This cover closes the front of a small centrifugal pump, takes the suction pipe and supports the front end of the impeller's spindle. Datum is the face where it meets the housing, forward positive. The housing has a 75 mm bore, 4.7 mm deep with a 1.4 mm entry chamfer, then a 72.5 mm chamber; a 72 × 2 mm O-ring seals between. Seven 4.17 mm screws stand on an 86 mm circle at 45° steps, upper left place empty, so expect up to 0.4 mm of lift there. The 6.4 mm spindle ends at +1.2 mm, a 12.7 mm thrust washer needs a seat at −6 mm and brings 40 N, and the impeller's vanes come to −8.8 mm. The pipe is 1 in NPT male, tight after about 17 mm. Salt or fresh water at 3.44 bar and 45 °C; 4,000 covers a year.

Pressure pushes the cover off with 0.344 MPa × 4,418 mm² = 1,520 N, so it must be stiff yet mouldable. I use glass-filled polypropylene without thick lumps: a 5.5 mm flange, a pocketed face 3 mm thick, and eight ribs 5 mm wide from the flange to the inlet boss.

The inlet thread is 21.5 mm deep, so a pipe that tightens late still stops short of the spokes.

Three spokes about 3 mm thick carry the spindle's hub. Its socket is round, 6.5 mm wide and 8 mm deep, with a 2 mm entry cone that finds the spindle when the cover goes on blind. The hub's face is the washer's seat.

The O-ring sits on a 72.2 mm spigot and is squeezed radially by about 27%, so lift does not open it. A 2 mm shoulder keeps it behind the housing's 1.4 mm chamfer even after 0.4 mm of lift. The inner face lies at −8 mm, 0.8 mm from the vanes at their nearest.

The model, in CadQuery:

```python
"""Cover."""

import math
import cadquery as cq

BODY_R = 70.5
SCREW_CIRCLE, LUG_R, LUG_BLEND = 86, 6, 4
LUGS = list(range(0, 360, 45))
SCREWS = [a for a in LUGS if a != 135]  # the outlet takes the eighth place
M4_CLEAR = 4.5
RING_SPIGOT_D = 72.2
RING_BORE = 75
NPT_TAPER = 1 / 32  # a side
COVER_R, COVER_T = 43, 5.5
BOSS_R, BOSS_L = 20.5, 23
POCKET_R, RIB_W = 30, 5
INLET_D = 33.23
INLET_THREAD = 21.5
COVER_DEPTH, POCKET_DEPTH, SPIDER_DEPTH, COVER_SPIGOT_L = 8, 5, 6, 7.5  # behind the flange
RING_SHOULDER_D, RING_SHOULDER_L = RING_BORE - 0.3, 2  # keeps the O-ring behind the housing's lead-in
SPINDLE_D = 6.4
SOCKET_DEPTH = 8
SOCKET_PLAY = 0.1
SOCKET_CONE = 2


def circle_of(diameter, angles):
    return [(diameter / 2 * math.cos(math.radians(a)), diameter / 2 * math.sin(math.radians(a))) for a in angles]


SCREW_PLACES = circle_of(SCREW_CIRCLE, SCREWS)


def outline(*corners):
    """A face through corners (u, v) or (u, v, radius)."""
    points = [c[:2] for c in corners]
    sketch = cq.Sketch().polygon(points + points[:1])
    for u, v, radius in (c for c in corners if len(c) == 3):
        sketch = sketch.reset().vertices(cq.NearestToPointSelector((u, v, 0))).fillet(radius)
    return sketch.reset()


def turned(*corners):
    """A solid of revolution through corners (r, z) or (r, z, radius)."""
    return cq.Workplane("XZ").placeSketch(outline(*corners)).revolve(360, (0, 0, 0), (0, 1, 0))


def lugged(radius, places, lug=LUG_R, blend=LUG_BLEND):
    """A disc with a blended screw lug at each place."""
    return cq.Sketch().circle(radius).push(places).circle(lug).clean().reset().vertices().fillet(blend).reset()


def ribs(body, count, z0, width0, z1, width1):
    """What is left of a round body as drafted radial ribs."""
    rib = (
        cq.Workplane("YZ")
        .polyline([(-width0 / 2, z0), (width0 / 2, z0), (width1 / 2, z1), (-width1 / 2, z1)])
        .close()
        .extrude(BODY_R)
        .intersect(body.rotate((0, 0, 0), (0, 0, 1), 180))
    )
    return cq.Workplane().newObject(
        [rib.val().rotate(cq.Vector(0, 0, 0), cq.Vector(0, 0, 1), 360 * k / count) for k in range(count)]
    )


spigot, mouth, floor = RING_SPIGOT_D / 2, INLET_D / 2, -POCKET_DEPTH
root, throat = BOSS_L - INLET_THREAD, INLET_D / 2 - INLET_THREAD * NPT_TAPER
socket, blind = (SPINDLE_D + SOCKET_PLAY) / 2, SOCKET_DEPTH - SPIDER_DEPTH

cover = (
    cq.Workplane()
    .placeSketch(lugged(COVER_R, SCREW_PLACES))
    .extrude(COVER_T, taper=1.5)
    .faces(">Z")
    .edges()
    .fillet(1.2)
    .cut(cq.Workplane().circle(spigot - 1).extrude(COVER_T))
)
cover = cover.union(
    turned((mouth - 0.5 * NPT_TAPER, BOSS_L - 0.5), (mouth + 0.5, BOSS_L), (BOSS_R, BOSS_L, 2), (BOSS_R + 0.3, floor, 0.8),
           (POCKET_R - 0.2, floor, 0.8), (POCKET_R, COVER_T), (spigot, COVER_T), (spigot, 0), (spigot - 0.07, 1.5 - COVER_SPIGOT_L),
           (spigot - 0.7, -COVER_SPIGOT_L), (spigot - 1.6, -COVER_SPIGOT_L), (spigot - 1.75, 1.5, 0.5), (POCKET_R + 2.5, 1.5, 0.5),
           (POCKET_R + 2.3, -COVER_DEPTH, 2), (throat + 1.5, -COVER_DEPTH, 2), (throat, root))
)
cover = cover.union(
    cq.Workplane(origin=(0, 0, -RING_SHOULDER_L))
    .circle(RING_SHOULDER_D / 2)
    .circle((RING_SPIGOT_D - 1) / 2)
    .extrude(RING_SHOULDER_L)
)
cover = cover.union(
    ribs(turned((BOSS_R - 1, floor - 1), (POCKET_R + 1, floor - 1), (POCKET_R + 1, COVER_T), (BOSS_R, COVER_T, 6),
                (BOSS_R, 13), (BOSS_R - 1, 13)), len(LUGS), floor - 1, RIB_W + 0.2, 13, RIB_W - 0.2)
)
# spindle hub on three spokes
cover = cover.union(
    ribs(turned((6, floor), (throat + 2, floor), (throat + 2, root), (6, root)), 3, floor, 3, root, 3.3)
    .rotate((0, 0, 0), (0, 0, 1), 90)
)
cover = cover.union(
    turned((0, blind), (socket, blind), (socket, SOCKET_CONE - SPIDER_DEPTH), (socket + SOCKET_CONE, -SPIDER_DEPTH),
           (6.9, -SPIDER_DEPTH), (7, root), (6.5, blind + 2.5, 2), (0, blind + 2.5))  # round socket with an entry cone
)
cover = cover.cut(cq.Workplane().pushPoints(SCREW_PLACES).circle(M4_CLEAR / 2).extrude(COVER_T))

result = cover
```
